Each pull on a cable swings a lever, and this part, carried on the lever, pushes a ratchet round by one tooth to work an elbow lock. On the way back it must slip over the next tooth.

Datum: the part's pivot, with X pointing along it toward the ratchet's teeth at rest.

- Pivot pin: 2.95 mm.
- Ratchet: centre at (7.4, 6.7), eight teeth, tip radius 6.5 mm, root radius 4.4 mm, teeth 4.5 mm wide.
- Compression spring: 2.5 mm outside, 7.5 mm free, about 5 mm long when fitted. Its fixed seat is at X = -5.5, Y = -4.3, and it pushes along +X.
- Between lever and cam there are 4.7 mm for this part and the pin's 0.7 mm head.
- Push on a tooth: up to 330 N, when load jams the lock and the wearer tugs hard.
- Dry, with little grease; 100 a year.

The nose pushes hard on a small face and rubs over a tooth at every pull, so hardness decides. The part is milled from a strip of 42CrMo4, drilled and hardened to 45 HRC.

The nose is a 0.8 mm radius, 6.8 mm from the pivot. When it touches the ratchet's 4.4 mm root its centre is 5.2 mm from the ratchet's centre. With the pivots 10 mm apart, a 6.8 mm arm reaches that before it lines up with them, so it still pushes the tooth. At the nose, 1.6 x 3.8 mm carries 330 N at 54 MPa.

A tail on the side away from the ratchet takes the spring, 4.3 mm from the pivot, and the spring turns the nose inward. Its pocket is 2.8 mm wide and 0.8 mm deep, enough to keep the spring's end in place.

The thickness is 3.8 mm. With the pin's head that leaves 0.2 mm in the 4.7 mm room.

CAD program (CadQuery, mm):

```python
"""Pawl."""

import math
import cadquery as cq

PAWL_LENGTH = 6.8
PAWL_NOSE = 0.8
PAWL_HUB = 2.6
PAWL_T = 3.8
PAWL_TAIL, PAWL_SEAT, LUG_SEAT, SPRING_POCKET = 4.3, -0.5, -5.5, 2.8


def polar(r, angle, about=(0, 0)):
    return about[0] + r * math.cos(math.radians(angle)), about[1] + r * math.sin(math.radians(angle))


arm = (
    cq.Workplane("XY")
    .polyline([
        (0, PAWL_NOSE),
        polar(PAWL_HUB, -75),
        polar(PAWL_NOSE, -75, (PAWL_LENGTH, 0)),
        (PAWL_LENGTH, PAWL_NOSE),
    ])
    .close()
    .extrude(PAWL_T)
)
nose = cq.Workplane("XY").center(PAWL_LENGTH, 0).circle(PAWL_NOSE).extrude(PAWL_T)
tail = (
    cq.Workplane("XY", origin=(PAWL_SEAT - 0.8, -PAWL_TAIL - 2.2, 0))
    .box(2.6, PAWL_TAIL + 2.2, PAWL_T, centered=False)
    .edges("|Z")
    .fillet(0.4)
)
bore = cq.Workplane("XY").circle(3 / 2).extrude(PAWL_T)
spring_pocket = (
    cq.Workplane("YZ", origin=(LUG_SEAT, -PAWL_TAIL, PAWL_T / 2))
    .circle(SPRING_POCKET / 2)
    .extrude(PAWL_SEAT - LUG_SEAT)
)

pawl = (
    cq.Workplane("XY")
    .circle(PAWL_HUB)
    .extrude(PAWL_T)
    .union(arm)
    .union(nose)
    .union(tail)
    .cut(bore)
    .cut(spring_pocket)
)

result = pawl
```
